A control horn under a softwood aileron is held by two 2.2 mm tapping screws that come down from above, and something is needed on top for their 4.2 mm heads. The datum is the hinge line. The screws stand 12 mm behind it, 10 mm apart, square to the flat underside. The aileron is 9.9 mm thick there, and its top slopes down toward the rear at 13.6°. Its front edge is bevelled for the first 3 mm. The push rod can load the horn with 67 N, 18 mm below the underside, which puts about 160 N into the two screws together. The part lies in the airstream, in sun and rain. An aeroplane has two, so 120 a year.

Under the bare heads the wood would be crushed: 160 N on about 18 mm² is 9 MPa, and cedar takes about 3 MPa across the grain. A plate of 19 x 11 mm spreads the same force over 190 mm², or 0.8 MPa.

The top slopes but the screws don't, so the plate is a wedge. Its lower face follows the aileron and its upper face is parallel to the underside, which lets both heads seat squarely. It is 3 mm thick at the screws, 1.7 mm at the front edge and 4.3 mm at the rear.

Printing in PA12 powder makes the wedge and its two 2.5 mm holes in one step, with no mould for 120 small pieces a year, and nylon is tough enough for the thin edge. Corners of 3 mm radius leave nothing to catch. The front edge starts 6.5 mm behind the hinge line, clear of the bevel.

The model, in OpenSCAD:

```openscad
// Aileron horn plate, drawn upside down: z points down from the aileron's underside, y forward from the hinge line.

$fn = 96;

CLEAR = 2.5;  // clearance hole for a 2.2 screw
EDGE_T = 2.6;
CREST = [165, 42.5];
REAR_SLOPE = (CREST[1] - EDGE_T) / CREST[0];
AILERON_CHORD = 42;
HORN_SCREW_Y = -12;
HORN_SCREW_X = 5;
HORN_PLATE_T = 3;
AILERON_WEDGE = [EDGE_T + AILERON_CHORD * REAR_SLOPE, REAR_SLOPE];

// How far a backing plate's outer face lies from the horn's foot.
function horn_plate_face(wedge) = wedge[0] + HORN_SCREW_Y * wedge[1] + HORN_PLATE_T;

module rounded_rectangle(size, r) {
    offset(r = r)
        square([size[0] - 2 * r, size[1] - 2 * r], center = true);
}

module horn_plate(wedge) {
    difference() {
        translate([0, HORN_SCREW_Y, -horn_plate_face(wedge)])
            linear_extrude(height = 2 * HORN_PLATE_T)
                difference() {
                    rounded_rectangle([2 * HORN_SCREW_X + 9, 11], 3);
                    for (x = [-HORN_SCREW_X, HORN_SCREW_X])
                        translate([x, 0])
                            circle(d = CLEAR);
                }

        // the slope of the aileron's skin
        translate([0, 0, -wedge[0]])
            rotate([-atan(wedge[1]), 0, 0])
                translate([-30, -30, 0])
                    cube(60);
    }
}

horn_plate(AILERON_WEDGE);
```
